The owner of a lawn robot sets its cutting height with this control, under a lid on top of the machine.

- Datum: the flat top of the turret it sits on, z 0, and the shaft's axis. The pointer direction at mid setting is −y.
- Shaft end: 10 mm round with a flat 4 mm from the axis, which faces +x at mid setting, from a shoulder at z 1.2 to z 12. A 2.9 × 9.5 screw enters it from above.
- Detent: a sprung 5 mm ball at 0/−19.5 stands 1.5 mm proud and presses with 6 to 12 N. It must hold nine settings over 300° against 92 N mm.
- End stops: two 5 mm pegs at ±2.6/12.7, joined by a web, 6 mm high. They must end the turn at ±150°.
- Turning the shaft takes about 150 N mm.
- Room: 32 mm round the axis, 25 mm above the turret.
- Rain and grass dust; wet hands.
- Needed: 30,000 a year.

Acetal wears little under a steel ball and springs back, so the detent can be moulded straight into the knob, with no separate ring.

The knob is a hollow cap, about 42 mm across and 17 high, with walls near 3 mm. Its lower rim runs over the ball. Nine V-notches, 2 mm deep and 37.5° apart, are cut in that rim. With flanks at 50° to the axis, the weakest ball holds 6 / tan 50° × 19.5 = 98 N mm, just over the 92 asked.

Shaft load and the strongest detent add up to about 350 N mm, or 17 N at the rim. Eleven round grip ribs and a pointer give wet fingers a hold.

A 3 mm rib under the pointer hangs down beside the ball's track and meets a peg at each end of the turn. The central boss has the shaft's flat in its bore and rests on the shoulder. The screw head sinks into a 7 mm recess.

CAD program (FreeCAD, mm):

```python
"""Knob. Its lower rim lies on z = 0, which is 0.3 mm above the turret's top; KNOB_Z, TURRET_TOP and the tops in CAM_SHAFT are heights over the ground."""

import math
import FreeCAD as App
import Part
from FreeCAD import Vector

WALL = 3  # width of the rib that meets the pegs
TRIM = 2.5  # thickness of the top, and of the seat under the screw's head
DRAFT = 1.5
RIB_DRAFT = 0.6
SMALL = (2.9, 2.3, 3.4, 6.5)
KNOB = (42, 17)
KNOB_Z = 214.3
KNOB_TURN = 150
KNOB_STEPS = 9
TURRET_TOP = 214
CAM_SHAFT = [(17, 189.7), (14, 215.2), (10, 226)]  # diameter and top of each step
CAM_FLAT = 4
PLUNGER = (6, 7, 5, 1.5)


def lean(height, angle=DRAFT):
    return abs(height) * math.tan(math.radians(angle))


def polar(r, angle):
    return r * math.cos(math.radians(angle)), r * math.sin(math.radians(angle))


def drafted(points, root, tip, angle=DRAFT):
    """The convex outline (counterclockwise), lying at height root, drawn out to height tip; it narrows on the way."""
    base = [Vector(x, y, root) for x, y in points]
    inward = [Vector(0, 0, 1).cross(b - a).normalize() for a, b in zip(base, base[1:] + base[:1])]
    end = [
        p + (m + n) * (lean(tip - root, angle) / (1 + m.dot(n))) + Vector(0, 0, tip - root)
        for p, m, n in zip(base, inward[-1:] + inward[:-1], inward)
    ]
    return Part.makeLoft([Part.makePolygon(ps + ps[:1]) for ps in (base, end)], True, True)


def stud(place, root, tip, d, angle=RIB_DRAFT):
    """Round boss or core pin from height root to height tip, d across at the tip."""
    x, y = place
    return Part.makeCone(d / 2 + lean(tip - root, angle), d / 2, abs(tip - root), Vector(x, y, root), Vector(0, 0, tip - root))


def across(points, x0, x1):
    """The outline (y, z) drawn along x."""
    corners = [Vector(x0, y, z) for y, z in points]
    return Part.Face(Part.makePolygon(corners + corners[:1])).extrude(Vector(x1 - x0, 0, 0))


def knob_angles():
    return [KNOB_TURN * (2 * k / (KNOB_STEPS - 1) - 1) for k in range(KNOB_STEPS)]


def cam_tip(grow=0):
    """The shaft's end, with the flat that drives it."""
    (_, foot), (d, top) = CAM_SHAFT[1:]
    wide = grow + lean(top - foot, RIB_DRAFT)
    shaft = Part.makeCone(d / 2 + wide, d / 2 + grow, top - foot, Vector(0, 0, foot))
    corners = [
        Vector(CAM_FLAT + wide, -d, foot),
        Vector(d, -d, foot),
        Vector(d, -d, top),
        Vector(CAM_FLAT + grow, -d, top),
    ]
    flat = Part.Face(Part.makePolygon(corners + corners[:1])).extrude(Vector(0, 2 * d, 0))
    return shaft.cut(flat)


def detent_notches():
    deep = PLUNGER[3] - PLUNGER[2] / 2 + TURRET_TOP - KNOB_Z + PLUNGER[2] / 2 / math.sin(math.radians(50))
    notch = across([(-lean(deep + 1, 50), -1), (lean(deep + 1, 50), -1), (0, deep)], KNOB[0] / 2 - 5, KNOB[0] / 2 + 5)
    return [notch.rotated(Vector(0, 0, 0), Vector(0, 0, 1), a - 90) for a in knob_angles()]


d, high = KNOB
seat = CAM_SHAFT[2][1] - KNOB_Z

knob = stud((0, 0), 0, high, d - 1, DRAFT)
knob = knob.makeChamfer(1.2, [e for e in knob.Edges if e.CenterOfMass.z > high - 0.01])

grips = [stud(polar(d / 2 - 1.2, 30 * k - 90), 0, high - 2, 3.6, DRAFT) for k in range(1, 12)]
pointer = drafted([(-0.8, -d / 2 - 3), (0.8, -d / 2 - 3), (3, 1.5 - d / 2), (-3, 1.5 - d / 2)], 0, high - 2)
knob = knob.fuse(grips + [pointer]).removeSplitter()

knob = knob.cut(stud((0, 0), 0, high - TRIM, d - 7, DRAFT))

boss = stud((0, 0), high - 1, CAM_SHAFT[1][1] - KNOB_Z, 15)
w = WALL / 2 + lean(high - 1 - 2.4, RIB_DRAFT)
rib = drafted([(-w, 2 - d / 2), (w, 2 - d / 2), (w, -6), (-w, -6)], high - 1, 2.4, RIB_DRAFT)
knob = knob.fuse([boss, rib]).removeSplitter()

knob = knob.cut([
    cam_tip(0.05).translated(Vector(0, 0, -KNOB_Z)),
    Part.makeCylinder(SMALL[2] / 2, high - seat, Vector(0, 0, seat)),
    Part.makeCylinder(7 / 2, high - seat - TRIM, Vector(0, 0, seat + TRIM)),
])
knob = knob.cut(detent_notches())

result = knob.removeSplitter()
Part.show(result)
```
